Design the piece that joins a rubber suction cup to a robot's tool and closes the cup's top.

- Datum: z = 0 is the free top of the cup's rubber rim.
- Rim: 68 to 82.5 mm across, over a metal washer. It is 2.5 mm thick out to a diameter of 71.5; beyond that the washer has a raised brim, which carries the pull and leaves only 0.9 mm of rubber on top. The rim must be sealed by pressing its thick part about a quarter.
- Collar: bore 30, outside 42.5, also up to z 0. Air comes up through it.
- Clamp ring: bore 74 above, 83.6 inside. Its sloping underside presses down at 15°, at z 3 on a diameter of 82.5 and higher toward the centre.
- Tool: 3/8 NPT male nipple. Also four M4 screws on a 55 mm circle, and a closed G1/8 connection into the space between rim and collar, with a 12 mm sealing ring.
- Filter: 22.1 mm across, 1.5 mm thick, brushed clean from below.
- Load through the nipple: 922 N pull; 902 N sideways, acting at z -26.
- Top no higher than z 24; as light as possible.
- Oily air; 3,000 a year.

Nearly everything here is round, so the disc is turned from aluminium 6061-T6, then milled, drilled and tapped from the top. At 3,000 a year that avoids a casting tool. It weighs about 125 g; steel would weigh 360 g. Black anodising protects it.

- **Port:** 3/8 NPSF, 17.9 mm deep. It runs down into a 29.8 mm spigot inside the collar, so the top is only at z 16.
- **Hexagon:** 30 mm over flats. The side load gives 38 N·m at the port, about 16 MPa in this section.
- **Flange:** 82.5 mm across with a 15° back, so the closing clamp draws the disc down.
- **Seal:** a land 68 to 70.5 mm across stands 0.6 mm low and presses the rim by a quarter.
- **Filter recess:** 22 mm bore, 0.1 mm tight on the filter, and only 2.1 mm deep, so a brush reaches the gauze.
- **M4 holes:** blind, with about 2 mm of metal left below, so they cannot leak.
- **G1/8 port:** threaded right through, at 45° between the M4 holes.

The part in build123d (millimetres):

```python
"""Disc."""

import math
from build123d import *

FLANGE_D = 82.5
RIM_BORE = 68
FITTING_H = 16
DISC_D, DISC_H, DISC_EDGE = 73, 9, 0.5
DISC_FLANGE_H, WEDGE = 3, 15  # the flange's edge and the slope of its back in degrees
SQUEEZE = 0.6  # the main seal: a land presses the cup's rim onto the washer by a quarter, clear of the load's path
LAND_D, LAND_FOOT_D = 70.5, 73  # the land's outer edge, and where its flank runs out
SPIGOT_D, SPIGOT_L = 29.8, 4
STEP_D, STEP_H, STEP_EDGE = 36.5, 0.5, 0.25  # the round step under the flats
BOSS_D, HEX_AF, HEX_BEVEL = 35, 30, 30
PORT_D, PORT_CORE, PORT_PITCH = 16.8, 14.7, 25.4 / 18  # major diameter, minor diameter (37/64 in) and pitch
PORT_ANGLE, PORT_ROOT, PORT_MOUTH = 60, 0.13, 17  # between the flanks, the flat at the root, and the countersink
HOLE_PCD, HOLES = 55, 4
HOLE_D = 4
HOLE_THREAD, HOLE_DRILL, HOLE_DRILLED = 6, 3.3, 7.3
SIDE_ANGLE = 45
SIDE_D = 9.728
SIDE_MOUTH = 10
FILTER_BORE, FILTER_DEPTH = 22, 2.1  # shallow, so that the gauze is brushed clean from inside the cup
BREAK, LEAD_IN = 0.3, 0.5


def tan(degrees):
    return math.tan(math.radians(degrees))


def polar(radius, degrees):
    return Vector(radius, 0).rotate(Axis.Z, degrees)


SIDE_AT = polar(HOLE_PCD / 2, SIDE_ANGLE)
FILTER_SEAT = FILTER_DEPTH - SPIGOT_L
BEVEL_Z = FITTING_H - (BOSS_D - HEX_AF) / 2 * tan(HEX_BEVEL)


def wedge_z(radius):
    """Height of the sloping back of the disc's flange, above the cup's rim."""
    return DISC_FLANGE_H + (FLANGE_D / 2 - radius) * tan(WEDGE)


def port_groove():
    """One right-hand turn of the port's thread, from +x at z = 0; it reaches a little into the bore."""
    inner = PORT_CORE / 2 - PORT_ROOT / 4
    wide = PORT_ROOT / 2 + (PORT_D / 2 - inner) * tan(PORT_ANGLE / 2)
    with BuildPart() as groove:
        with BuildLine():
            Helix(PORT_PITCH, PORT_PITCH, PORT_D / 2)
        with BuildSketch(Plane.XZ):
            Polygon((inner, -wide), (PORT_D / 2, -PORT_ROOT / 2), (PORT_D / 2, PORT_ROOT / 2), (inner, wide), align=None)
        sweep(is_frenet=True)
    return groove.part


groove = port_groove()
with BuildPart() as disc:
    with BuildSketch(Plane.XZ) as section:
        Polygon(
            (FILTER_BORE / 2, -SPIGOT_L), (SPIGOT_D / 2, -SPIGOT_L), (SPIGOT_D / 2, 0),
            (RIM_BORE / 2, -SQUEEZE), (LAND_D / 2, -SQUEEZE), (LAND_FOOT_D / 2, 0),
            (FLANGE_D / 2, 0), (FLANGE_D / 2, DISC_FLANGE_H), (DISC_D / 2, wedge_z(DISC_D / 2)),
            (DISC_D / 2, DISC_H), (STEP_D / 2, DISC_H), (STEP_D / 2, DISC_H + STEP_H), (BOSS_D / 2, DISC_H + STEP_H), (BOSS_D / 2, BEVEL_Z),
            (HEX_AF / 2, FITTING_H), (PORT_CORE / 2, FITTING_H), (PORT_CORE / 2, FILTER_SEAT), (FILTER_BORE / 2, FILTER_SEAT), align=None)
        corner = lambda radius, z: section.vertices().sort_by_distance((radius, z))[0]
        fillet(corner(DISC_D / 2, DISC_H), DISC_EDGE)
        fillet(corner(STEP_D / 2, DISC_H + STEP_H), STEP_EDGE)
        chamfer([corner(SPIGOT_D / 2, -SPIGOT_L), corner(FILTER_BORE / 2, -SPIGOT_L)], LEAD_IN)
        chamfer([corner(FLANGE_D / 2, 0), corner(FLANGE_D / 2, DISC_FLANGE_H)], BREAK)
        chamfer(corner(PORT_CORE / 2, FITTING_H), (PORT_MOUTH - PORT_CORE) / 2)
    revolve(axis=Axis.Z)
    # the port's thread
    for turn in range(math.ceil((FITTING_H - FILTER_SEAT) / PORT_PITCH) + 2):
        with Locations((0, 0, FITTING_H - turn * PORT_PITCH)):
            add(groove, mode=Mode.SUBTRACT)
    # spanner flats
    with BuildSketch(Plane.XY.offset(DISC_H + STEP_H)):
        Circle(STEP_D)
        RegularPolygon(HEX_AF / 2, 6, major_radius=False, mode=Mode.SUBTRACT)
    extrude(amount=FITTING_H, mode=Mode.SUBTRACT)
    # blind mounting holes
    with Locations((0, 0, DISC_H)), PolarLocations(HOLE_PCD / 2, HOLES):
        Hole(HOLE_D / 2, HOLE_THREAD)
        Hole(HOLE_DRILL / 2, HOLE_DRILLED)
    # side port
    with Locations(SIDE_AT + Vector(0, 0, DISC_H)):
        CounterSinkHole(SIDE_D / 2, SIDE_MOUTH / 2, FITTING_H, 90)

result = disc.part
```
